This gear is the output of a hobby servo: a nylon pinion, 11 teeth of module 0.5 and 5.2 mm long, drives it at 11.1 mm centres and 32:11, and it turns a horn with a 25-tooth, 5.9 mm spline and a 2.6 mm self-tapping screw. From its underside up, it runs on a 5.5 mm spigot with 0.5 degrees of draft that ends at 2.9, and in a 6.04 mm bush from 8.4 to 10.4; the horn sits from 11.6 to 15.6, and a 3 mm potentiometer shaft with flats 2 mm apart enters from below to 6.9. The pinion's own 14.95 mm wheel passes over it from 5.2 to 8.0, fixed stops above 5.2 must catch it at 95 degrees either way, from a radius of 5.2 outward, and it carries 0.40 N m at stall; 500,000 a year.

Wheel, stop, journal and spline are one acetal moulding, so they run true to each other and no joint carries the 0.40 N m. Acetal also runs well against a nylon pinion.

The 32-tooth wheel is 4.7 mm wide for a tooth force of 53 N. Above it the hub is only 6.9 mm across, since the passing wheel comes within 3.6 mm of the axis. A tab 2.4 mm thick ties web, rim and hub together and meets the stops. It points away from the pinion at neutral.

The socket below is 5.62 mm, for 0.12 mm of play on the spigot. Above it, a keyed hole takes the potentiometer's flats, and four crush ribs remove the backlash there. The horn screw's pilot is blind and leaves 1.0 mm of plastic above that hole. Round the pilot, the spline's root sees about 13 MPa of shear at stall.

CAD program (build123d, mm):

```python
"""Output gear."""

from math import acos, cos, pi, radians, sin, tan
from build123d import *

DEEP_DRAFT = 0.5
SHORT_DRAFT = 3
SKIN = 1.1
Z_DECK = 22.3  # the floor of the gear room
LEAD_IN, INSIDE_R = 0.3, 0.3
WHEEL_4 = (0.5, 32, 0.18, 17.18)
PRESSURE_ANGLE = 20
WHEEL_BACKLASH = 0.04
WHEEL_1_H = 1.0
WHEEL_2_H = 1.5
WHEEL_4_H = 4.7
END_PLAY, WHEEL_GAP = 0.2, 0.5  # end play and tilt together leave 0.15 of the gap between wheels
THRUST_PAD_H = 0.3
Z_GEAR_1 = Z_DECK + THRUST_PAD_H
Z_GEAR_2 = Z_GEAR_1 + WHEEL_1_H + WHEEL_GAP
Z_GEAR_3 = Z_OUTPUT = Z_GEAR_2 + WHEEL_2_H + WHEEL_GAP
DISH_4_D = 12.6
WEB_4_H = 1.5
HUB_FOOT_D, HUB_D = 8.4, 6.9
GATES, WELL_D, WELL_H = 3, 1.8, 0.2  # each gear's pin gates lie in wells of its flat side, off the thrust faces
GATE_4_R = 4.4
SPLINE_TEETH, SPLINE_D, SPLINE_ROOT_D, SPLINE_L, SPLINE_LEAD_IN, Z_TIP = 25, 5.9, 5.5, 4, 0.25, 41.7
HORN_PILOT_D, HORN_PILOT_L = 2.15, 7.2
JOURNAL_D, RUNNING_PLAY = 5.92, 0.12  # the least that moulded sizes allow; the output rocks 2.5 degrees with the motor held
SPIGOT_D = 5.5
Z_SPIGOT = 29.0
KEY_D, KEY_FLATS, KEY_H = 3.3, 2.2, 4.5  # the socket for the potentiometer's shaft
KEY_RIB_D, KEY_RIB_Y, KEY_LEAD_L = 0.6, 0.6, 1  # two crush ribs on each of its flats take out the backlash
STOP_TAB_T, STOP_TAB_REACH, STOP_TAB_R = 2.4, 7.3, 0.4
Z_PLATFORM = 35.6
Z_CEILING = Z_PLATFORM - SKIN
DECK_T = 1.3
Z_UNDER_DECK = Z_DECK - DECK_T
CRUSH = 0.05  # by which each crush rib stands into a flat of the potentiometer's shaft
CRUSH_RIB_D = 1.0
CRUSH_LEAD_L = 2
CRUSH_LEAD_SLOPE = 10
POT_FLATS = 2


def up(z):
    """A sketch plane at height z that faces up."""
    return Plane.XY.offset(z)


def down(z):
    """A sketch plane at height z that faces down; its y is the piece's y."""
    return Plane(origin=(0, 0, z), x_dir=(-1, 0, 0), z_dir=(0, 0, -1))


def disc(plane, d, *centres):
    with BuildSketch(plane) as sketch:
        with Locations(*(centres or [(0, 0)])):
            Circle(d / 2)
    return sketch.sketch


def slab(plane, w, l, r, *centres):
    with BuildSketch(plane) as sketch:
        with Locations(*(centres or [(0, 0)])):
            RectangleRounded(w, l, r) if r else Rectangle(w, l)
    return sketch.sketch


def pocket(sketch, depth, draft):
    """A drafted room whose far end has rounded corners."""
    with BuildPart() as room:
        extrude(sketch, depth, taper=draft)
        far_end = room.faces().sort_by(Axis((0, 0, 0), sketch.faces()[0].normal_at()))[-1]
        fillet(far_end.edges(), INSIDE_R)
    return room.part


def teeth(plane, gear, backlash, first):
    """An involute spur gear's outline with round roots; one tooth points at the angle first."""
    module, count, shift, tip_d = gear
    alpha = radians(PRESSURE_ANGLE)
    pitch_r = module * count / 2
    base_r, tip_r, root_r = pitch_r * cos(alpha), tip_d / 2, pitch_r - module * (1.25 - shift)
    foot_r = root_r + module / 4
    thickness = module * (pi / 2 + 2 * shift * tan(alpha)) - backlash

    def half_angle(r):
        roll = acos(min(base_r / r, 1))
        return thickness / (2 * pitch_r) + tan(alpha) - alpha - tan(roll) + roll

    def point(r, angle):
        return (r * cos(angle), r * sin(angle))

    radii = [foot_r + (tip_r - foot_r) * k / 6 for k in range(7)]
    with BuildSketch(plane) as sketch:
        with BuildLine():
            edges = []
            for k in range(count):
                at, step = radians(first) + 2 * pi * k / count, 2 * pi / count
                rising = [point(r, at - half_angle(r)) for r in radii]
                falling = [point(r, at + half_angle(r)) for r in reversed(radii)]
                edges += [
                    Edge.make_spline([Vector(p) for p in rising]),
                    Edge.make_three_point_arc(rising[-1], point(tip_r, at), falling[0]),
                    Edge.make_spline([Vector(p) for p in falling]),
                    Edge.make_three_point_arc(falling[-1], point(root_r, at + step / 2), point(foot_r, at + step - half_angle(foot_r))),
                ]
            add(Wire(edges))
        make_face()
    return sketch.sketch


def wheel(plane, gear, toward):
    """A wheel, with a gap toward its pinion."""
    return teeth(plane, gear, WHEEL_BACKLASH, toward + 180 / gear[1])


def gate_wells(plane, r):
    """Sinks the wells that keep the marks of the pin gates under a gear's flat side."""
    with BuildSketch(plane) as wells:
        with PolarLocations(r, GATES):
            Circle(WELL_D / 2)
    extrude(wells.sketch, WELL_H, taper=45, mode=Mode.SUBTRACT)


def serrations(plane, count, root_d, tip_d):
    """Fine teeth, round at tip and root."""
    diameters = ((root_d + tip_d) / 2, tip_d, (root_d + tip_d) / 2, root_d)
    points = [Vector(diameters[k % 4] / 2, 0).rotate(Axis.Z, k * 90 / count) for k in range(4 * count + 1)]
    with BuildSketch(plane) as sketch:
        with BuildLine():
            for k in range(0, 4 * count, 2):
                ThreePointArc(*points[k:k + 3])
        make_face()
    return sketch.sketch


def rims(part, z, d):
    """The circular edges of diameter d at height z."""
    return [e for e in part.edges().filter_by(GeomType.CIRCLE) if abs(e.arc_center.Z - z) < 0.01 and abs(2 * e.radius - d) < 0.09]


def lead_in(plane, d, *centres, size=LEAD_IN):
    """Countersinks the mouths of holes of diameter d that run along the plane's normal."""
    for centre in centres or [(0, 0)]:
        with Locations(plane * Pos(*centre)):
            Cone(d / 2 + size, d / 2 - size, 2 * size, align=(Align.CENTER, Align.CENTER, Align.MIN), mode=Mode.SUBTRACT)


def flat_face(part, z):
    """The largest flat face at height z."""
    return part.faces().filter_by(Plane.XY).filter_by_position(Axis.Z, z - 0.01, z + 0.01).sort_by(SortBy.AREA)[-1]


def crush_ribs(centres, length, z=Z_UNDER_DECK, d=CRUSH_RIB_D, lead=CRUSH_LEAD_L):
    """Hangs round ribs from height z, each with a tapered lead-in."""
    extrude(disc(down(z), d, *centres), length)
    extrude(disc(down(z - length), d, *centres), lead, taper=CRUSH_LEAD_SLOPE)


def double_flat(plane, d, across):
    """A round with two flats, which face along x."""
    with BuildSketch(plane) as sketch:
        Circle(d / 2)
        Rectangle(across, 2 * d, mode=Mode.INTERSECT)
    return sketch.sketch


height, shoulder = Z_TIP - Z_OUTPUT, Z_CEILING - END_PLAY - Z_OUTPUT
socket_d, socket_h = SPIGOT_D + RUNNING_PLAY, Z_SPIGOT - Z_OUTPUT
with BuildPart() as gear:
    # Wheel, dished from above round its hub
    extrude(wheel(up(0), WHEEL_4, 90), WHEEL_4_H)
    add(pocket(disc(down(WHEEL_4_H), DISH_4_D), WHEEL_4_H - WEB_4_H, SHORT_DRAFT), mode=Mode.SUBTRACT)
    extrude(disc(up(WEB_4_H), HUB_FOOT_D), socket_h + SKIN - WEB_4_H, taper=SHORT_DRAFT)
    extrude(disc(up(socket_h + SKIN), HUB_D), shoulder - socket_h - SKIN, taper=DEEP_DRAFT)
    fillet(rims(gear, WEB_4_H, HUB_FOOT_D) + rims(gear, socket_h + SKIN, HUB_D), INSIDE_R)
    extrude(disc(up(shoulder), JOURNAL_D), height - SPLINE_L - shoulder)
    # Stop tab: it ties web, rim and hub, and points away from the driving pinion at neutral
    tab = slab(up(WEB_4_H), STOP_TAB_T, STOP_TAB_REACH, STOP_TAB_R, (0, -STOP_TAB_REACH / 2))
    extrude(tab, shoulder - WHEEL_GAP - WEB_4_H, taper=DEEP_DRAFT)
    # Spline with its lead-in, and the pilot for the horn screw
    extrude(serrations(up(height - SPLINE_L), SPLINE_TEETH, SPLINE_ROOT_D, SPLINE_D), SPLINE_L)
    with BuildSketch(Plane.XZ):
        r = SPLINE_D / 2 - SPLINE_LEAD_IN
        Polygon((r, height), (r + 1, height - 1), (r + 1, height), align=None)
    revolve(axis=Axis.Z, mode=Mode.SUBTRACT)
    extrude(disc(down(height), HORN_PILOT_D), HORN_PILOT_L, taper=DEEP_DRAFT, mode=Mode.SUBTRACT)
    chamfer(rims(gear, height, HORN_PILOT_D), LEAD_IN / 2)
    # Bearing socket, the key for the potentiometer's shaft with its lead-in, and the gates' wells
    extrude(disc(up(0), socket_d), socket_h, taper=DEEP_DRAFT, mode=Mode.SUBTRACT)
    extrude(double_flat(up(socket_h), KEY_D, KEY_FLATS), KEY_H, mode=Mode.SUBTRACT)
    chamfer(flat_face(gear, socket_h).inner_wires()[0].edges(), LEAD_IN)
    key_ribs = [(i * (POT_FLATS / 2 - CRUSH + KEY_RIB_D / 2), j * KEY_RIB_Y) for i in (-1, 1) for j in (-1, 1)]
    crush_ribs(key_ribs, KEY_H - KEY_LEAD_L - WHEEL_GAP, socket_h + KEY_H, KEY_RIB_D, KEY_LEAD_L)
    lead_in(up(0), socket_d)
    gate_wells(up(0), GATE_4_R)

result = gear.part
```
